A navigation unit hangs above and between two seats in an aircraft cabin, under a flat metal lid. It needs a cover that passengers can touch. Datum: the middle of the lid's underside.

- Lid: 300 × 300 mm with corners of 5 mm radius, and M4 nuts at x ±90 and y ±142 mm.
- Navigation unit: 140 mm along x, 110 mm along y, 48 mm deep, centred at x 20, y −40. The lid carries its weight.
- A 5 mm cable comes through the lid at x 20, y −112 and bends into the unit's side.
- Hang no lower than 100 mm under the lid, for headroom.
- No sharp edges or corners toward the heads below.
- Removable with a hand tool for service.
- 25 a year, so tooling has to be cheap.

The cover carries only itself, and 25 pieces can't pay for an injection mould. I vacuum-form it in ABS over a raised tool, from 4.2 mm sheet for a nominal wall of 3 mm.

The tub is 256 mm square inside at its mouth and 77 mm deep. That takes the unit and leaves about 30 mm beside it for the cable's bend. The outside hangs 80 mm under the lid.

The sides draft by 4°, so the formed part lifts off the tool. Corners of 30 mm radius in plan and a 12 mm inner radius round the bottom keep the sheet from thinning sharply, and are kind to heads. A flange brings the outline to the lid's 300 mm square. Four 4.5 mm holes in it are drilled in a jig, far enough out for the screw heads to clear the curve at the tub's foot.

The flange's corners are rounded to 5 mm, like the lid's, because square ones would stand 2 mm out past them. Trimming leaves the flange's lower edge sharp, and the brief allows no sharp edge toward the heads, so a router then rounds it to 1 mm all round.

The part in CadQuery (millimetres):

```python
"""Overhead box, drawn upside down: z = 0 is the lid's underside, and +z points down into the cabin."""

import math
import cadquery as cq

CLEAR = {3: 3.4, 4: 4.5, 5: 5.5, 6: 6.6, 8: 9.0, 10: 11.0, 12: 13.5}  # ISO 273 medium
CONSOLE_T = 3
CONSOLE_DRAFT = 4
CONSOLE_LIP = 22
ROOF_L = 300
ROOF_H = 80
ROOF_CORNER = 30
ROOF_EDGE = 12
FLANGE_CORNER = 5  # like the lid's
FLANGE_EDGE = 1
ROOF_SCREWS = [(x, y) for x in (-90, 90) for y in (-142, 142)]


def tub(length, width, corner, high, edge, out, margin):
    """A formed cover's tool (out = 0) or its outside (out = its wall), with a flange of that margin."""
    lean = math.tan(math.radians(CONSOLE_DRAFT))
    grow = out / math.cos(math.radians(CONSOLE_DRAFT)) - out * lean
    outline = cq.Sketch().rect(length + 2 * grow, width + 2 * grow).vertices().fillet(corner + grow)
    flange = cq.Workplane("XY", origin=(0, 0, out - 10)).box(
        length + 2 * margin, width + 2 * margin, 10, centered=(True, True, False)
    )
    x, y = length / 2 + grow + 1, width / 2 + grow + 1
    return (
        cq.Workplane("XY", origin=(0, 0, out))
        .placeSketch(outline)
        .extrude(high - CONSOLE_T, taper=CONSOLE_DRAFT)
        .faces(">Z")
        .edges()
        .fillet(edge + out)
        .union(flange)
        .edges(cq.selectors.BoxSelector((-x, -y, out - 0.01), (x, y, out + 0.01)))
        .fillet(3 * CONSOLE_T - out)
    )


ROOF_TUB = (ROOF_L - 2 * CONSOLE_LIP, ROOF_L - 2 * CONSOLE_LIP, ROOF_CORNER, ROOF_H, ROOF_EDGE)


def on_flange_rim(e):
    c = e.Center()
    return abs(c.z - CONSOLE_T) < 0.01 and max(abs(c.x), abs(c.y)) > ROOF_L / 2 - FLANGE_CORNER


box = tub(*ROOF_TUB, CONSOLE_T, CONSOLE_LIP).cut(tub(*ROOF_TUB, 0, 2 * CONSOLE_LIP))
box = box.edges("|Z").fillet(FLANGE_CORNER)
box = box.edges().filter(on_flange_rim).fillet(FLANGE_EDGE)  # round the flange's lower face
box = (
    box.copyWorkplane(cq.Workplane("XY", origin=(0, 0, CONSOLE_T)))
    .pushPoints(ROOF_SCREWS)
    .hole(CLEAR[4], CONSOLE_T)
)

result = box
```
